We need the half-shell of a rover's spine, 500 a year. Two of them meet open side to open side and make a box 38.1 mm wide and 76.2 high. Customers bolt mounts anywhere on it with 6-32 screws, on 19.56 and 38.1 mm circles round a 12.7 mm hole, every 19.05 mm along.

From mid-length, axles lie at 0 and ±171.45. Brackets sit on both side walls, each on two screws 13.47 above and below the wall's middle: the lower half's 24.63 either side of each axle, the upper half's at -119.88, -51.57 and +119.88. Plates inside join the halves at -95.25 and +76.2, with screws 13.47 either side of those points and 5.58 from the seam. A 24 mm wide circuit board must fit inside. The worst bending is 75 N at the middle, carried at the end axles. Stay under 480 mm long. It lives outdoors, in mud and splashes.

Every neighbour's screw falls on the customers' pattern, so I drill that pattern on all three faces and need no special holes: 23 large and 262 small ones a face.

The section is a 6061-T6 extrusion. The outer row of 3.6 mm holes ends 1.5 mm from the inside of the next wall; in folded sheet those holes would lie in the bend. An extrusion keeps the inside corner square and the face flat up to it.

The length is 24 pitches, 457.2 mm. That leaves a full pitch beyond the last large hole, so a 38.1 mm circle fits there too. The 2.29 mm wall leaves 33.5 mm inside for the board.

Strength is no issue. In the closed box, 75 × 342.9 / 4 = 6,430 N mm gives 87 N in each outer face, over 42 mm² left between the holes: 2 MPa. Each lip stops 0.15 mm short of the seam.

CAD program (CadQuery, mm):

```python
"""Channel."""

from math import radians, sin
import cadquery as cq

CLEAR = 3.6
SPINE_L, CHANNEL, WALL, CHANNEL_R, SEAM = 457.2, 38.1, 2.29, 1.0, 0.3
HALF = CHANNEL / 2
PITCH, BIG_HOLE, BIG_HOLES = 19.05, 12.7, 23
HUB_R = 9.78  # the 0.770 inch bolt circle
HUB_STEP = HUB_R * sin(radians(45))
OUTER_STEP = HALF * sin(radians(45))  # the 1.5 inch bolt circle
EDGE_STEP = HALF - OUTER_STEP


def channel_section():
    """Across and up, with the web at the bottom."""
    inner, top = HALF - WALL, HALF - SEAM / 2
    return (
        cq.Workplane("YZ")
        .polyline([
            (-HALF, -HALF), (HALF, -HALF), (HALF, top), (inner, top),
            (inner, -inner), (-inner, -inner), (-inner, top), (-HALF, top),
        ])
        .close()
    )


def bay_holes():
    """The small holes between one large hole and the next: (along, across) from the first."""
    pairs = [(HUB_STEP, HUB_STEP), (PITCH - HUB_STEP, HUB_STEP), (EDGE_STEP, OUTER_STEP), (OUTER_STEP, OUTER_STEP)]
    return [(PITCH / 2, 0)] + [(along, side * across) for along, across in pairs for side in (1, -1)]


def channel_holes():
    """Large and small holes of one face: (along, across) from its middle."""
    big = [((n - BIG_HOLES // 2) * PITCH, 0) for n in range(BIG_HOLES)]
    small = [(n * PITCH - SPINE_L / 2 + along, across) for n in range(BIG_HOLES + 1) for along, across in bay_holes()]
    return big, small + [(along, side * HUB_R) for along, _ in big for side in (1, -1)]


def hole_pattern(plane):
    """The hole circles of one face, drawn on a plane through the middle of the channel."""
    big, small = channel_holes()
    return cq.Workplane(plane).pushPoints(big).circle(BIG_HOLE / 2).pushPoints(small).circle(CLEAR / 2)


channel = channel_section().extrude(SPINE_L / 2, both=True).edges("|X").edges("<Z").fillet(CHANNEL_R)
channel = channel.cut(hole_pattern("XY").extrude(-CHANNEL))  # web
channel = channel.cut(hole_pattern("XZ").extrude(CHANNEL, both=True))  # both side walls

result = channel
```
